A toy helicopter needs a see-through windscreen that a child can fit without pressing it. It is slid into one half of the body, and the other half then shuts it in.

Datum: middle of the opening's chord, on the body's centre plane.

- Opening: about 47.5 mm long over its bowed ends, 9.7 mm wide at the foot and 29.7 mm at the head, with sides bowed out 3.2 mm.
- Body wall: 1.3 mm thick, curved lengthwise. Across, it slopes down at 4.5° to each side of a slight ridge on the seam, then turns into the sides with an inner radius of 5.2 mm.
- Ribs behind the wall leave a space about 1.3 mm deep for whatever holds the window.
- These ribs end at the opening's outline. About 17 mm down the chord from the datum and 5 mm up it, they stand about 16 and 28 mm apart across the centre plane.
- Load: handling, and parcel drops while loose.
- Quantity: 100,000 a year.

Since the two body halves close round it, the window needs no press fit. A flange 0.9 mm thick reaches 1.0 mm beyond the outline, behind the body's wall, and can't pass the opening. It fits the space behind the wall with 0.2 to 0.4 mm to spare, except at the ribs 5 mm up the chord from the datum: there the wall's inner corner curves in, and leaves about 1.04 mm for the flange's edge. At 0.9 mm it clears by about 0.14 mm, where 1.1 mm would be about 0.06 mm too thick.

I mould it in transparent ABS, which takes a knock in the parcel better than clear polystyrene. The pane is about 1.2 mm thick and follows the body's curve, standing 0.4 to 0.8 mm proud. Across the seam it is smooth, where the body itself has a slight ridge.

The opening keeps the window central, with 0.1 mm of play all round. The back has no posts to do this between the ribs. Posts 4.2 mm across on the centre plane would touch nothing: the nearest ribs end more than 5 mm from them. With a 2.2 mm bore and draft, their walls would be 1.1 mm thick at the pane, where a 1.2 mm pane hides about 0.7 mm, so they would also sink a faint ring into the visible face.

The model, in build123d:

```python
"""Front window, lying on its chord. The origin is the middle of the opening's chord; y runs up the chord and z out of the body. Only profile and screen_at are in the body's own frame."""

import math
from build123d import *

draft = 0.6  # degrees, on the outline
profile = [(-53, 12.5, 11, 65), (-11, -5, 55, 130), (30.5, 33, 13.5, 0), (-15.5, 45, 45, 300)]
seam_draft = 4.5  # degrees, at which roof and belly leave the seam
wall = 1.3
window_wall = 1.1
screen_at, screen_rake = (0, -43.5, 34.5), 37.5
screen_length, screen_foot, screen_head = 46.5, 9.5, 29.5
screen_bulge, screen_bow, screen_corner = 3.2, 0.6, 1.5
screen_proud = 0.6
screen_flange, screen_flange_wall, screen_gap = 1.0, 0.9, 0.3  # the flange's reach and thickness; it lies behind the cabin's wall, whose inner corner leaves it 1.04 at the ribs


def contour(outline, x, inset):
    """The outline at x, drawn in by inset: a closed chain of tangent arcs. Points of the y, z plane are complex numbers."""
    spans = []
    for (y, z, r, arc), (y2, z2, r2, _) in zip(outline, outline[1:] + outline[:1]):
        a, b = complex(y, z), complex(y2, z2)
        gap = abs(b - a)
        if arc:
            along = ((arc - r) ** 2 - (arc - r2) ** 2 + gap**2) / (2 * gap)
            centre = a + (b - a) / gap * complex(along, -math.copysign(math.sqrt((arc - r) ** 2 - along**2), arc))
            leaves, meets = (a - centre) / (arc - r), (b - centre) / (arc - r2)
        else:
            leaves = meets = (b - a) / gap * complex(r - r2, math.sqrt(gap**2 - (r - r2) ** 2)) / gap
        spans.append((a + (r - inset) * leaves, b + (r2 - inset) * meets, leaves, meets, arc))
    point, heading = (lambda p: Vector(x, p.real, p.imag)), (lambda out: Vector(0, out.imag, -out.real))
    edges = []
    for (start, end, leaves, meets, arc), following in zip(spans, spans[1:] + spans[:1]):
        edges.append(Edge.make_tangent_arc(point(start), heading(leaves), point(end)) if arc else Edge.make_line(point(start), point(end)))
        edges.append(Edge.make_tangent_arc(point(end), heading(meets), point(following[0])))
    return Wire(edges)


def lean(x):
    """How far roof and belly have drawn in, x from the seam."""
    return x * math.tan(math.radians(seam_draft))


def screen_lean(x):
    """The same for the front window, which is smooth across the seam."""
    return lean(3 + x * x / 21)


screen_frame = Plane(screen_at, x_dir=(1, 0, 0), z_dir=Vector(0, 0, 1).rotate(Axis.X, screen_rake))


def screen_prism(grow, taper=draft):
    """The front window's outline, grown all round and drawn out square to its chord, in its own frame."""
    foot, head, end = screen_foot / 2, screen_head / 2, screen_length / 2
    with BuildPart() as prism:
        for z in (-9, 9):
            with BuildSketch(Plane.XY.offset(z)) as plan:
                with BuildLine():
                    ThreePointArc((-foot, -end), (0, -end - screen_bow / 3), (foot, -end))
                    ThreePointArc((head, end), (0, end + screen_bow), (-head, end))
                    for way in (1, -1):
                        ThreePointArc((way * foot, -end), (way * ((foot + head) / 2 + screen_bulge), 0), (way * head, end))
                make_face()
                fillet(plan.vertices(), screen_corner)
                offset(amount=grow - z * math.tan(math.radians(taper)))
        loft(ruled=True)
    return prism.part


def screen_band(inset):
    """The cabin's front, drawn in by inset and smooth across the seam, in the front window's frame."""
    band = Solid.make_loft([contour(profile, x, inset + screen_lean(x)) for x in (-20, 0, 20)])
    return screen_frame.to_local_coords(band)


with BuildPart() as flange:
    add(screen_prism(screen_flange))
    add(screen_band(wall + screen_gap), mode=Mode.INTERSECT)
with BuildPart() as hollow:
    add(screen_prism(-window_wall))
    add(screen_band(window_wall + 0.1 - screen_proud), mode=Mode.INTERSECT)
with BuildPart() as window:
    add(screen_prism(0))
    add(screen_band(-screen_proud), mode=Mode.INTERSECT)
    add(flange.part)
    add(screen_band(wall + screen_gap + screen_flange_wall), mode=Mode.SUBTRACT)
    add(hollow.part, mode=Mode.SUBTRACT)

result = window.part
```
